A toy robot's left hand is a closed fist that grips nothing, but children take hold of it to pose the arm. Positions count from the middle of the elbow axis, x outward, y to the rear and z up. The forearm closes round the wrist at z −41.4 with ribs 1.2 mm thick, which leave room from y −12.9 to 13.3 and from x −11.4 to 6.1. A screw post, up to 8.4 mm thick, crosses the forearm along x at y 6, z −47 and may carry the hand. The forearm's guard covers the hand's outer side from x 6.4 outward, down to z −78. Supply 60,000 a year.

Since the guard covers the outer side, the fist can be open there. That makes it a single ABS shell, cored from its back at x 6, with a 1.6 mm wall, instead of two halves with a seam across the fingers.

The wrist is 25.6 mm wide and 17 mm deep, so the forearm's ribs hold it with a few tenths of play. They only steady it. A hole of about 8.7 mm in the palm-side wall slips over the screw post, and that post takes a pull on the hand.

Four fingers at a pitch of 6.5 mm, with tips at different heights, and a thumb stand out toward the body. Narrow creases mark the joints. The fingers are solid over the wall, some 3.4 mm in all and 4.4 mm at the tip of the middle one, which is thick for this shell. The mould has to hold its pressure longer to keep them from sinking, and that helps only if the plastic enters at the fingers: a 1.6 mm wall on the way freezes some seven times sooner than that tip and shuts the pressure out. So the gate, some 2.5 mm thick, goes on the open edge at the middle finger's tip.

The model, in FreeCAD:

```python
"""Left fist."""

import math
import FreeCAD as App
import Part
from FreeCAD import Vector

DRAFT = 1.0
LINE_WIDTH = 0.7
PIN_DRAFT, POST_DRAFT = 0.6, 0.9  # of bores and ribs; of bosses and wells
TUBE_D = 8.0
ARM_WALL = 1.6
FOREARM_SCREWS = [(0, 0), (9, -26.5), (6, -47)]
FIST_X = 6
HAND_ROWS = [(-75, -9, 9, 16, 4, 4), (-72, -11.8, 11.8, 19.5, 4, 4), (-61, -12.4, 12.4, 20, 4, 4), (-53, -12.6, 13, 18.3, 4, 4), (-39.5, -12.6, 13, 17, 4, 4)]
THUMB_ROWS = [(-68, -13.6, -8, 21.5, 2.5, 2.5), (-65.5, -14.6, -6, 25, 2.5, 2.5), (-59, -14.9, -4.8, 27.5, 2.5, 2.5), (-55, -14.4, -5.2, 25.5, 2.5, 2.5)]
FINGER_PITCH, FINGER_TIPS = 6.5, (-76.3, -77.8, -77.3, -75.8)
FINGER_JOINT, THUMB_JOINT = -67, -62  # heights of the creases


def tan(degrees):
    return math.tan(math.radians(degrees))


def stations(rows, inward, inset, step):
    """Evenly spaced rows on smooth curves through the given ones, moved in by inset. inward: the sign that shrinks each size."""
    sizes = range(1, len(inward) + 1)
    gap = lambda a, b: math.hypot(b[0] - a[0], max(abs(b[i] - a[i]) for i in sizes))
    spans = [gap(a, b) for a, b in zip(rows, rows[1:])]
    rates = [[(q - p) / h for p, q in zip(a, b)] for a, b, h in zip(rows, rows[1:], spans)]
    slopes = [rates[0], *([2 * p * q / (p + q) if p * q > 0 else 0 for p, q in zip(a, b)] for a, b in zip(rates, rates[1:])), rates[-1]]
    fine = [[(1 + 2 * t) * (1 - t) ** 2 * a + t * (1 - t) ** 2 * h * p + t * t * (3 - 2 * t) * b + t * t * (t - 1) * h * q
             for a, b, p, q in zip(rows[k], rows[k + 1], slopes[k], slopes[k + 1])]
            for k, h in enumerate(spans) for t in (j / math.ceil(4 * h) for j in range(math.ceil(4 * h)))] + [list(rows[-1])]
    if inset:
        def moved(at):
            near = [(r, math.sqrt(inset ** 2 - (r[0] - at) ** 2)) for r in fine if abs(r[0] - at) < abs(inset)]
            way = math.copysign(1, inset)
            return [at, *(way * s * max(way * s * r[i] + reach for r, reach in near) for i, s in zip(sizes, inward)),
                    *min(fine, key=lambda r: abs(r[0] - at))[len(inward) + 1:]]
        first, last = rows[0][0] + inset * (1 if inset > 0 else 0.5), rows[-1][0] - inset * (1 if inset > 0 else 0.5)
        fine = [moved(first + (last - first) * (1 - math.cos(math.pi * k / 160)) / 2) for k in range(161)]
    run = [0]
    for a, b in zip(fine, fine[1:]):
        run.append(run[-1] + gap(a, b))
    count, out = min(max(round(run[-1] / step), 5), 30), []
    for j in range(count + 1):
        s = run[-1] * j / count
        k = max(i for i in range(len(run) - 1) if run[i] <= s + 1e-9)
        out.append([a + (b - a) * (s - run[k]) / (run[k + 1] - run[k]) for a, b in zip(fine[k], fine[k + 1])])
    return out


def fullness(n):
    """Length of a quarter curve's handles: n = 2 gives an ellipse, n = 5 a square with round corners."""
    return (0.5 ** (1 / n) - 0.5) / 0.375


def at(u, v, w=0.0):
    """u and v lie in the parting plane, w rises along the pull of the mould."""
    return Vector(FIST_X - w, u, v)


def band(u0, u1, v, w0, w1=60.0):
    """A narrow drafted wall along u, to cut a panel line with."""
    wires = []
    for w, grow in ((w0, 0.0), (w1, tan(PIN_DRAFT) * (w1 - w0))):
        a, b, half = u0 - grow, u1 + grow, LINE_WIDTH / 2 + grow
        wires.append(Part.makePolygon([at(a, v - half, w), at(b, v - half, w), at(b, v + half, w), at(a, v + half, w), at(a, v - half, w)]))
    return Part.makeLoft(wires, True, True)


def limb(rows, inset=0.0, step=6.0, sunk=0.0):
    """Half of a sculpted body along v, through rows (v, u0, u1, height, n at u0, n at u1); it reaches a little past the parting."""
    rows, wires, low = stations(rows, (1, -1, -1), inset, step), [], -1.0 - sunk - 0.5 * abs(inset) - 0.1 * (inset > 0)
    for j, (v, u0, u1, high, n0, n1) in enumerate(rows):
        a, b = rows[max(j - 1, 0)], rows[min(j + 1, len(rows) - 1)]
        lean = tan(DRAFT) * min(math.hypot(1, max(abs(b[1] - a[1]), abs(b[2] - a[2])) / (b[0] - a[0])), 3)
        flanks = []
        for u, k, way in ((u0, fullness(n0), 1), (u1, fullness(n1), -1)):
            top = low + k * (high - low)
            shoulder = u + way * lean * top
            flanks.append([(u + way * lean * low, low), (shoulder, top), (shoulder + (1 - k) * ((u0 + u1) / 2 - shoulder), high)])
        slant = tan(DRAFT) * (1 - 2 * j / (len(rows) - 1))  # draft on the two end faces
        poles = [at(u, v + slant * w, w) for u, w in flanks[0] + flanks[1][::-1]]
        curve = Part.BSplineCurve()
        curve.buildFromPolesMultsKnots(poles, [4, 2, 4], [0, 1, 2], False, 3)
        wires.append(Part.Wire([curve.toShape(), Part.LineSegment(poles[-1], poles[0]).toShape()]))
    return Part.makeLoft(wires, True, False, False, 8)


def fist_form(inset=0.0):
    return limb(HAND_ROWS, inset, 3).fuse(limb(THUMB_ROWS, inset, 2.5, 0.2))


def make_left_fist():
    fingers = []
    for k, tip in enumerate(FINGER_TIPS):
        y, half, high = (k - 1.5) * FINGER_PITCH, FINGER_PITCH / 2 + 0.45, 21.8 - 0.4 * abs(k - 1.3)
        rows = [(tip, y - 1.9, y + 1.9, high - 5.5), (tip + 2.2, y - half + 0.2, y + half - 0.2, high - 2.2), (tip + 7, y - half, y + half, high), (-63, y - half, y + half, high + 0.3), (-60.5 - 0.3 * k, y - half + 0.8, y + half - 0.8, high - 1)]
        fingers.append(limb([(*row, 3, 3) for row in rows], step=2.2, sunk=0.3 + 0.1 * k))
    fist = fist_form()
    for finger in fingers:
        fist = fist.fuse(finger)
    fist = fist.cut(band(-10, 14, FINGER_JOINT, 20.9))
    fist = fist.cut(band(-15, -4, THUMB_JOINT, 26.2))
    fist = fist.cut(fist_form(ARM_WALL))
    fist = fist.cut(Part.makeBox(200, 1000, 1000, Vector(FIST_X, -500, -500)))
    r, deep = (TUBE_D + 0.4) / 2, 30 - 8
    fist = fist.cut(Part.makeCone(r, r + tan(POST_DRAFT) * deep, deep, at(*FOREARM_SCREWS[2], 8), Vector(-1, 0, 0)))  # the wrist hangs on this screw's post
    return fist.removeSplitter()


result = make_left_fist()
Part.show(result)
```
